- Job: hold 0.5 mL of sample in a thermal cycler and seal it with a flat cap that stays attached. Single use, 20 million a year.
- Rack: hangs by its rim in an 8.1 mm hole. Barrel 7.8 to 8.0 mm just below the rim, rim up to 10.5 mm, rim to tip 27 to 30 mm.
- Cycler well: tapers at 19 degrees included, 7.6 mm across at the top of the taper; the tip may reach 13 mm below that level.
- Heat: the wall may delay a 0.1 mL sample by 10 s at most.
- Loads: 1.6 bar inside at 105 °C while a flat lid presses the cap with 10 to 20 N; 4,000 × g when cold.
- Hand forces: 20 N to shut, 12 N to open, 20 times.
- Opening for pipettes: at least 6 mm.
- See-through. Autoclaved open at 121 °C; meets ethanol and bleach.
- Up to 0.4 g.

An attached cap at this volume points to one injection moulding, shot open. Clear polypropylene folds without cracking and survives 121 °C.

The cone's wall is 0.3 mm, which delays 0.1 mL by about 8 s; 0.5 mm would take 13 s. A 2.1 mm tip radius ends the cone 12.1 mm below its 7.6 mm shoulder. The barrel's wall is about 0.49 mm, which helps to keep the mass at 0.35 g.

To seal, a 7.0 mm bead on a hollow plug snaps past a 6.82 mm ring and rests on its sloping back with 0.14 mm of squeeze. I estimate 13 N to shut; this needs a test. The lid holds the cap against 5.9 N from inside, so there is no latch.

The strap is 0.7 mm thick with a 0.25 mm web midway between the axes of tube and plug, so the fold brings the plug over the mouth. Rim, strap and cap share one flat underside, where the mould parts, clear of the seal.

The part in build123d (millimetres):

```python
"""Tube."""

from math import asin, cos, degrees, radians, sin, tan
from build123d import *

LENGTH = 28
BARREL_D = 7.9
SHOULDER_D = 7.6
CONE_ANGLE = 9.5  # to the axis
TIP_R = 2.1
RIM_D = 9.9
RIM_T = 1
DRAFT = 1
EDGE_R = 0.1
CONE_WALL = 0.3  # thin, to pass the block's heat
TIP_WALL = 0.5  # thicker over the gate
MOUTH_D = 7.6  # clears the bead as it swings in
LEAD_IN = 1.3
BORE_D = 6.9  # just above and below the retaining ring; a bead that sits deep seals here
BORE_END_D = 6.6
CAP_X = 16.8
STRAP_W = 4
STRAP_T = 0.7
STRAP_BLEND = 0.5
WEB_T = 0.25
WEB_LAND = 1.5
WEB_BLEND = 1.5
NOTCH_L = 3.5
PLATE_EDGE_R = 0.25
TAB_REACH = 7.7
TAB_R = 2.5
TAB_END_T = 0.6
TAB_TAPER = 1.3
PLUG_H = 2.5
PLUG_D = 6.8
PLUG_WALL = 0.4  # at the root
PLUG_ROOT_R = 0.2  # spares the plate when the tab is pried
NOSE_D = 6.7
NOSE_BORE = 6.2  # the wall tapers, so that it fills from thick to thin and yields at the bead
BEAD_START = 1.5
BEAD_D = 7
BEAD_H = 2.1
RING_D = 6.82  # the retaining ring's crest
SEAT_D = 6.86  # where the shut bead seals on the ring's back
CATCH_ANGLE = 35  # backs of ring and bead, to the axis
CATCH_R = 0.05  # their crests
UNDER_RIM = LENGTH - RIM_T
HINGE_X = CAP_X / 2  # midway, so that the fold brings the plug into the mouth
TAB_X = CAP_X + TAB_REACH
STRAP_L = CAP_X - (RIM_D + BARREL_D) / 2  # its ends lie within rim and plate


def cone_start(radius, floor):
    """Where the cone leaves a round tip of that radius, whose lowest point is at floor."""
    return radius * cos(radians(CONE_ANGLE)), floor + radius * (1 - sin(radians(CONE_ANGLE)))


def cone_end(start, diameter):
    """Where the cone from start has widened to that diameter."""
    return diameter / 2, start[1] + (diameter / 2 - start[0]) / tan(radians(CONE_ANGLE))


def on_catch(diameter):
    """Where the ring's back has that diameter."""
    return diameter / 2, LENGTH - BEAD_H - (diameter - SEAT_D) / 2 / tan(radians(CATCH_ANGLE))


def wall_section():
    """Half section of tip, cone, barrel, rim and retaining ring."""
    lean = sin(radians(CONE_ANGLE))
    floor_r = TIP_R - (CONE_WALL - TIP_WALL * lean) / (1 - lean)  # keeps the cone's wall even
    outer, inner = cone_start(TIP_R, 0), cone_start(floor_r, TIP_WALL)
    neck = (BARREL_D / 2, UNDER_RIM)
    lead_end, ring = (BORE_D / 2, LENGTH - LEAD_IN), on_catch(RING_D)
    with BuildSketch(Plane.XZ) as section:
        with BuildLine():
            RadiusArc((0, 0), outer, -TIP_R)
            Polyline(outer, cone_end(outer, SHOULDER_D), neck, (RIM_D / 2, UNDER_RIM),
                     (RIM_D / 2 - RIM_T * tan(radians(DRAFT)), LENGTH), (MOUTH_D / 2, LENGTH), lead_end)
            TangentArc(ring, lead_end, tangent=(0, 1))
            Polyline(ring, on_catch(BORE_D), cone_end(inner, BORE_END_D), inner)
            RadiusArc(inner, (0, TIP_WALL), floor_r)
            Line((0, TIP_WALL), (0, 0))
        make_face()
        fillet(section.vertices().sort_by_distance(neck)[0], EDGE_R)
        fillet(section.vertices().sort_by_distance(ring)[0], CATCH_R)
    return section.sketch


def strap_section():
    """Side view of the strap: two thick ends ramp down to the hinge web."""
    with BuildSketch(Plane.XZ.shift_origin((HINGE_X, 0, UNDER_RIM))) as section:
        Rectangle(STRAP_L, STRAP_T, align=(Align.CENTER, Align.MIN))
        Polygon((-NOTCH_L / 2, STRAP_T), (-WEB_LAND / 2, WEB_T), (WEB_LAND / 2, WEB_T), (NOTCH_L / 2, STRAP_T),
                align=None, mode=Mode.SUBTRACT)
        fillet(section.vertices().group_by(Axis.Y)[1], WEB_BLEND)
    return section.sketch


def cap_outline():
    """The cap plate: a disc as wide as the rim, drawn out into the lift tab."""
    flank = 90 - degrees(asin((RIM_D / 2 - TAB_R) / (TAB_REACH - TAB_R)))
    with BuildSketch(Plane.XY.offset(UNDER_RIM)) as outline:
        with BuildLine():
            disc = CenterArc((CAP_X, 0), RIM_D / 2, flank, 360 - 2 * flank)
            nose = CenterArc((TAB_X - TAB_R, 0), TAB_R, -flank, 2 * flank)
            Line(disc @ 1, nose @ 0)
            Line(nose @ 1, disc @ 0)
        make_face()
    return outline.sketch


def plug_section():
    """Half section of the hollow plug with its sealing bead."""
    start, crest, nose = (PLUG_D / 2, BEAD_START), (BEAD_D / 2, BEAD_H), (NOSE_D / 2, PLUG_H)
    catch = (SEAT_D / 2, BEAD_H - (BEAD_D - SEAT_D) / 2 / tan(radians(CATCH_ANGLE)))
    with BuildSketch(Plane.XZ.shift_origin((CAP_X, 0, LENGTH))) as section:
        with BuildLine():
            TangentArc(catch, start, tangent=(0, -1))
            Line(catch, crest)
            TangentArc(crest, nose, tangent=(0, 1))
            Polyline(nose, (NOSE_BORE / 2, PLUG_H), (PLUG_D / 2 - PLUG_WALL, 0), (PLUG_D / 2, 0), start)
        make_face()
        fillet(section.vertices().sort_by_distance(crest)[0], CATCH_R)
        fillet(section.vertices().group_by(Axis.Y)[-1], EDGE_R)
    return section.sketch


with BuildPart() as tube:
    # Cap plate; its tab thins toward the end, so that a thumb gets under it
    extrude(cap_outline(), RIM_T, taper=DRAFT)
    fillet(tube.edges().group_by(Axis.Z)[-1], PLATE_EDGE_R)
    with BuildSketch(Plane.XZ):
        Polygon((TAB_X - TAB_TAPER, LENGTH), (TAB_X, UNDER_RIM + TAB_END_T), (TAB_X, LENGTH), align=None)
    extrude(amount=RIM_D / 2, both=True, mode=Mode.SUBTRACT)
    # Plug, rounded at its root
    revolve(plug_section(), Axis((CAP_X, 0, 0), (0, 0, 1)))
    fillet(tube.edges(Select.LAST).filter_by(GeomType.CIRCLE).group_by(Axis.Z)[0], PLUG_ROOT_R)
    # Strap and vessel
    extrude(strap_section(), STRAP_W / 2, both=True)
    revolve(wall_section(), Axis.Z)
    # Round roots keep the strap from tearing off rim and plate
    sides = tube.faces().filter_by(Plane.XZ).edges()
    fillet(sides.group_by(Axis.X)[0] + sides.group_by(Axis.X)[-1], STRAP_BLEND)

result = tube.part
```
